- Free-running rear wheel under a toy robot's foot. Two sit on one axle, and turn with it.
- The axle is 2 mm steel, 5 mm above the floor and 18 mm long, knurled near both ends. It turns in the foot's frame.
- Datum: the foot's middle plane. The frame's bearing boss, 5.2 across, ends 4.8 mm from it. The opening in the sole ends at 9.8 mm and is about 11 mm long, centred on the axle.
- Speed: the robot drives at 0.15 m/s, forward and backward, and turns by driving its feet unequally, which drags these wheels sideways.
- Load: up to 3.2 N each, if the whole 650 g robot rocks back onto one foot.
- Indoor floors with dust and hair; no lubrication at the rim.
- 400,000 a year.

When the robot turns, this wheel has to slide sideways, so grip is the last thing it needs. A hard, slippery acetal rim does that without a tyre.

The axle height fixes the diameter at 10 mm. I make the wheel 4 mm wide, from 5 to 9 mm off the middle plane, which leaves 0.8 mm to the edge of the sole's opening and about 0.5 mm in front and behind. At 0.15 m/s it turns at about 290 rpm.

The bore is 1.97 mm and is pressed on the knurl, so wheel and axle turn together and the wear goes to the frame's longer bearing. A lead-in helps the axle start.

On the inner side a hub 4.8 mm across stands 0.4 mm proud. Only that small face can rub on the frame, close to the axle where the drag is least. Both rim edges are bevelled, so the wheel rides over joints in the floor when it slides. It is moulded along its axis, with no slides.

CAD program (build123d, mm):

```python
"""Idler. The axle's axis is x; x = 0 is the hub's face, 5 mm from the foot's middle plane, and x grows outward."""

from build123d import *

KNURL_SEAT = 0.985  # a hole for a knurled pin, as a share of the pin
SHAFT_D = 2
IDLER_D = 10
IDLER_W = 4


def spot(axis, at, level):
    """The point at that level along the axis; "at" holds the other two coordinates, in the order x, y, z."""
    values = list(at)
    values.insert("xyz".index(axis), level)
    return Vector(*values)


def turned(axis, at, profile):
    """A solid of revolution from (radius, level) points."""
    face = Face(Wire.make_polygon([spot(axis, (at[0] + r, at[1]), level) for r, level in profile]))
    return Solid.revolve(face, 360, Axis(spot(axis, at, 0), spot(axis, (0, 0), 1)))


r, bore = IDLER_D / 2, SHAFT_D * KNURL_SEAT / 2
with BuildPart() as idler:
    add(turned("x", (0, 0), [(bore + 0.3, 0), (2.4, 0), (2.4, 0.4), (r - 0.5, 0.4), (r, 1), (r - 0.05, IDLER_W - 0.6), (r - 0.6, IDLER_W), (bore, IDLER_W), (bore, 0.3)]))

result = idler.part
```
